- Right side plate of the camera cage on a quadcopter's nose. It also carries the canopy's hinge and an action camera mount.
- Datum: the video camera's pivot, on the aircraft's centre plane; distances aft, up and sideways.
- Camera with soft side plate: reaches 12.7 mm sideways. The soft plate needs openings to grip. Two screw heads, 3.8 mm wide, swing at 8 mm radius, above and below the pivot, from 5° down to 45° up.
- Body: floor and deck at −20 and 0 mm up, with M2.5 screws 33.8 mm aft and 12 mm sideways. Both, and the canopy beside its tongue, begin 30 mm aft.
- Canopy hinge: an M3 screw 25.3 mm aft and 13 mm up. The canopy's tongue reaches 10.1 mm sideways.
- Mount bar: ends 12.7 mm sideways, with M2.5 threads at −2.4 aft, −20.9 up and at −7.2 aft, −15.1 up.
- Load: 4.4 N down, with its centre up to 45 mm ahead of the pivot.
- First in line in a crash. 400 a year.

The plate needs threads in two directions and three thicknesses, so it is milled from 7075-T6, from both sides. Its outer face is flat, 14.5 mm from the centre plane.

Around the camera it is 1.8 mm thick, which puts the inner face at the required 12.7 mm. At the hinge it grows to 4.2 mm. That gives the M3 screw its thread and still clears the canopy's tongue by 0.2 mm. At the body it becomes a post 5 mm thick and 20 mm high that fits between floor and deck, tapped M2.5 for 7 mm at both ends in a jig.

The load's lever to the post screws is 45 + 33.8 = 78.8 mm, so the moment is only 347 N mm, and the plate bears it in spite of its large openings. They do weaken it in a crash, which loads it far harder: a hard one can bend the plate, which is then replaced. Two windows by the pivot hold the soft plate and let the screw heads swing; a third, lower down, saves weight. Four slots and a shallow groove complete the plate. It is anodised black.

CAD program (CadQuery, mm):

```python
"""Right cheek."""

from math import atan2, cos, degrees, hypot, radians, sin
import cadquery as cq

TRUSS_H = 20
M25_CLEAR = 2.7
TAP_DRILL, POST_THREAD = {2.5: 2.05, 3: 2.5, 5: 4.2}, 7  # posts are drilled through and tapped at both ends
CORNER_R = 1.1
CHEEK_T = 1.8
CHEEK_BOSS_T = 4.2
CHEEK_POST_T = 5
CHEEK = [(-11, 11.6), (28.5, 16.6, 3), (28.5, 8), (29, 5), (29, 0, 1), (37.5, 0, 0.5), (37.5, -TRUSS_H, 0.5), (29, -TRUSS_H, 1), (29, -23, 0.5),
         (-3.2, -24.3), (-10.3, -15.8), (-9.8, -2), (-12.5, 0.5), (-12.5, 10)]
CHEEK_BOSS = [(15, 20), (15, 11.5), (25, 3.5), (25, -26), (40, -26), (40, 20)]
CHEEK_POST, CHEEK_SCREW = 30.5, 33.8
CHEEK_WINDOWS = [[(-7, 1), (9, 3), (9.5, 8), (4, 10.8), (-4, 10.8), (-7, 9)], [(-7.9, -3), (-7.9, -8), (-5, -11), (1.8, -11), (5.5, -2)]]
CHEEK_OPENING = [(9.5, -19.7), (24.5, -19.7), (28.6, -15.5), (28.6, -8), (27, -6), (24.5, -6)]
CHEEK_SLOTS = [((-9.8, 2), (-9.8, 8.7), 2.1), ((7, -14.5), (21.5, -4.2), 2.6), ((16.3, -1.5), (16.3, 2.2), 4), ((15.3, 6.7), (17.5, 6.7), 2.1)]
CHEEK_GROOVE, GROOVE_W, GROOVE_DEPTH = [(22.8, -2), (22.8, 4), (19.5, 10)], 1.6, 0.6
HINGE_AT = (25.3, 13)
BAR_AT = (-4.8, -18)
BAR_SCREWS = 7.5
CLEVIS_DIP = 40
SIDE = "YZ"  # sketches drawn aft and up, extruded across


def outline(points, radius=0):
    """A polygon with round corners; a third number is that corner's own radius."""
    shape = cq.Sketch().polygon([p[:2] for p in points + points[:1]])
    for x, y, *own in points:
        if r := own[0] if own else radius:
            shape = shape.reset().vertices(cq.selectors.NearestToPointSelector((x, y, 0))).fillet(r)
    return shape.reset()


def prism(points, depth):
    """Extrudes a round-cornered outline inward from the outer face."""
    return cq.Workplane(SIDE).placeSketch(outline(points, CORNER_R)).extrude(depth)


def stroke(a, b, width, depth):
    """A round-ended band from a to b, extruded inward from the outer face."""
    dy, dz = b[0] - a[0], b[1] - a[1]
    return (
        cq.Workplane(SIDE)
        .center((a[0] + b[0]) / 2, (a[1] + b[1]) / 2)
        .slot2D(hypot(dy, dz) + width, width, degrees(atan2(dz, dy)))
        .extrude(depth)
    )


def polar(radius, angle):
    return radius * cos(radians(angle)), radius * sin(radians(angle))


def rod(d, start, end, at):
    return cq.Workplane("XY", origin=(*at, start)).circle(d / 2).extrude(end - start)


def post_hole(body, d, start, end, at):
    body = body.cut(rod(TAP_DRILL[d], start, end, at))
    for z in (start, end - POST_THREAD):
        body = body.cut(rod(d, z, z + POST_THREAD, at))
    return body


def span(width):
    return -width / 2, width / 2


BAR_HOLES = [(BAR_AT[0] + dx, BAR_AT[1] + dz) for dx, dz in (polar(r, 90 + CLEVIS_DIP) for r in span(BAR_SCREWS))]


def make_right_cheek():
    """x = 0 is its outer face."""
    post = cq.Workplane("XY").box(CHEEK_POST_T, 45 - CHEEK_POST, 60, centered=False).translate((0, CHEEK_POST, -30))
    plate = cq.Workplane("XY").box(CHEEK_T, 65, 60, centered=False).translate((0, -20, -30))
    cheek = prism(CHEEK_BOSS, CHEEK_BOSS_T).union(post).union(plate).intersect(prism(CHEEK, CHEEK_POST_T))
    for points in CHEEK_WINDOWS + [CHEEK_OPENING]:
        cheek = cheek.cut(prism(points, CHEEK_POST_T))
    for a, b, width in CHEEK_SLOTS:
        cheek = cheek.cut(stroke(a, b, width, CHEEK_POST_T))
    for a, b in zip(CHEEK_GROOVE, CHEEK_GROOVE[1:]):
        cheek = cheek.cut(stroke(a, b, GROOVE_W, GROOVE_DEPTH))
    cheek = cheek.cut(cq.Workplane(SIDE).pushPoints(BAR_HOLES).circle(M25_CLEAR / 2).extrude(CHEEK_POST_T))
    cheek = cheek.cut(cq.Workplane(SIDE).pushPoints([HINGE_AT]).circle(3 / 2).extrude(CHEEK_POST_T))
    return post_hole(cheek, 2.5, -TRUSS_H, 0, (CHEEK_POST_T / 2, CHEEK_SCREW))


result = make_right_cheek()
```
